When the carriage runs to the end of its beam, its rail blocks must not strike anything: their end caps are plastic. Design the piece on the carriage that meets the rubber buffer instead.

Datum is the carriage plate's rear face, at the height of the drive screw. The screw is 20 mm thick, with its axis 35 mm behind the face; the beam starts at 30. Rail blocks above and below leave 60 mm between them and end 78 mm from the carriage's middle. The plate has holes for two M6 screws, 61 mm from the middle, 19 above and below the datum. The buffer, 15 mm in diameter, is 20 behind the face and 20 below the datum, and must make contact 71 mm from the middle. A proximity switch, 12 mm in diameter, looks at the same face 23 above. Stall force 2,540 N. Two per machine, 600 a year.

The piece has to fill the space between the rail blocks and still let the screw through. It is a block of 6061-T6, 58 mm high in the 60 available, milled from flat bar.

It is 20 mm long about its screws, which puts its outer face at 71 mm. It stands 28 mm deep, 2 short of the beam. A notch, 26 mm high and 6 deep, clears the screw by 3 mm. The buffer lands wholly on solid metal below the notch, 1.8 mm clear of its rounded corner, and the switch sees the corner above it.

A stall pushes with 2,540 N at 20 mm from the foot, which is 51 N m. The screws are 10 mm from the edge it tips over, so each M6 takes about 2.5 kN, well within its preload. The threads are 11 mm deep.

CAD program (CadQuery, mm):

```python
"""Stop dog. Stands behind the carriage plate between the rail blocks, and takes the buffer's blow off their end caps.

y = 0 is the beam's face; the plate's rear face, the brief's datum, lies at y = -30.
"""

import cadquery as cq

DOG_T = 20
DOG_D = 28
DOG_H = 58
DOG_SCREWS = 38
X_RAIL_TOP = 30
THREAD = 6
THREAD_DEPTH = 11
PITCH = 1
CORE = 5
BRIDGE_NOTCH = (26, 8)

screw_notch = (
    cq.Workplane("XY")
    .box(DOG_T, 2 * BRIDGE_NOTCH[1], BRIDGE_NOTCH[0])
    .edges("|X")
    .fillet(6)
)

dog = (
    cq.Workplane("XY")
    .box(DOG_T, DOG_D, DOG_H)
    .translate((0, DOG_D / 2 - X_RAIL_TOP, 0))
    .cut(screw_notch)
    .faces("<Y")
    .workplane(origin=(0, 0, 0))
    .pushPoints([(0, -DOG_SCREWS / 2), (0, DOG_SCREWS / 2)])
    .cboreHole(CORE, THREAD, THREAD_DEPTH, depth=THREAD_DEPTH + 3 * PITCH)
)

result = dog
```
